Design the pin on which a cylinder's rear fork swings about a bracket eye. Measure everything from the pin's middle.

The eye is 31.4 to 31.8 mm wide and centred. The fork's two ears run from 16.1 to 29.9 mm on either side, and bear on the pin over 12.6 mm centred at 23 mm. All three bores are 12 H9 and greased. Outside each ear sits a washer, 13 × 24 × 2.5 mm, and outside that a split pin, nominal size 3.2 mm with a 2.8 mm shank. Together they should leave about 1 mm of end float.

The eye loads the pin with 1,960 N, reversing with each stroke, up to once a second. Keep a factor of 3 on yield. A fitter must be able to push the pin in and out by hand. Overall length is limited to 85 mm, the air is damp, and we need 4,000 a year.

Bending decides the steel. Each ear carries 980 N, and with the load spread over the eye the moment is 980 × (23 − 7.85) = 14,850 N mm. That is 90 MPa in a 12 mm pin. Mild steel would give a factor of 2.6; unhardened C45, at about 400 MPa, gives 4.4.

The pin is turned and parted from drawn 12 h9 bar. It has one plain diameter, so a single centreless pass brings it to 11.91 mm. Nickel plating against the damp makes that 11.94 mm, which leaves 0.06 to 0.10 mm in the bores for grease and a hand push. A 1 mm lead-in at 30° on each end helps it find the second ear.

The 3.2 mm cross holes are 68.3 mm apart. With the shanks' play in them, the end float is 1.1 mm. Both mouths of each hole are countersunk to 4 mm. At 76 mm long, the pin keeps 3.85 mm from each hole's centre to the end.

The model, in CadQuery:

```python
"""Pivot pin. Along z, about its middle."""

from math import radians, tan
import cadquery as cq

BORE_D = 12  # H9
OVER_EARS = 60  # h14
PAINT_ROOM = 0.2  # off each ear face: bare or painted, gap and width lie within H14 and h14
OUTER_Y = OVER_EARS / 2 - PAINT_ROOM
PIN_D = BORE_D - 0.09  # plating brings it to 12 d9, a greased running fit in the ears and the eye
PIN_L = 76
LEAD_L = 1
LEAD_ANGLE = 30
END_D = PIN_D - 2 * LEAD_L * tan(radians(LEAD_ANGLE))
CROSS_D = 3.2
CROSS_SINK_D = 4
WASHER_T = 2.5
SHANK_D = 2.8
END_FLOAT = 0.9  # leaves 0.2 with the thickest paint, washers and split pins
WASHER_Y = OUTER_Y + END_FLOAT / 2
CROSS_PITCH = 2 * (WASHER_Y + WASHER_T) + SHANK_D

pin = (
    cq.Workplane("XZ")
    .moveTo(0, PIN_L / 2)
    .lineTo(END_D / 2, PIN_L / 2)
    .lineTo(PIN_D / 2, PIN_L / 2 - LEAD_L)
    .lineTo(PIN_D / 2, -(PIN_L / 2 - LEAD_L))  # the far end is like the near one
    .lineTo(END_D / 2, -PIN_L / 2)
    .lineTo(0, -PIN_L / 2)
    .close()
    .revolve(360, (0, 0, 0), (0, 1, 0))
)
pin = (
    pin.copyWorkplane(cq.Workplane("YZ", origin=(PIN_D / 2, 0, 0)))
    .rarray(1, CROSS_PITCH, 1, 2)
    .cskHole(CROSS_D, CROSS_SINK_D, 90)
)
pin = (
    pin.copyWorkplane(cq.Workplane("ZY", origin=(-PIN_D / 2, 0, 0)))
    .rarray(CROSS_PITCH, 1, 2, 1)
    .cskHole(CROSS_D, CROSS_SINK_D, 90)
)

result = pin
```
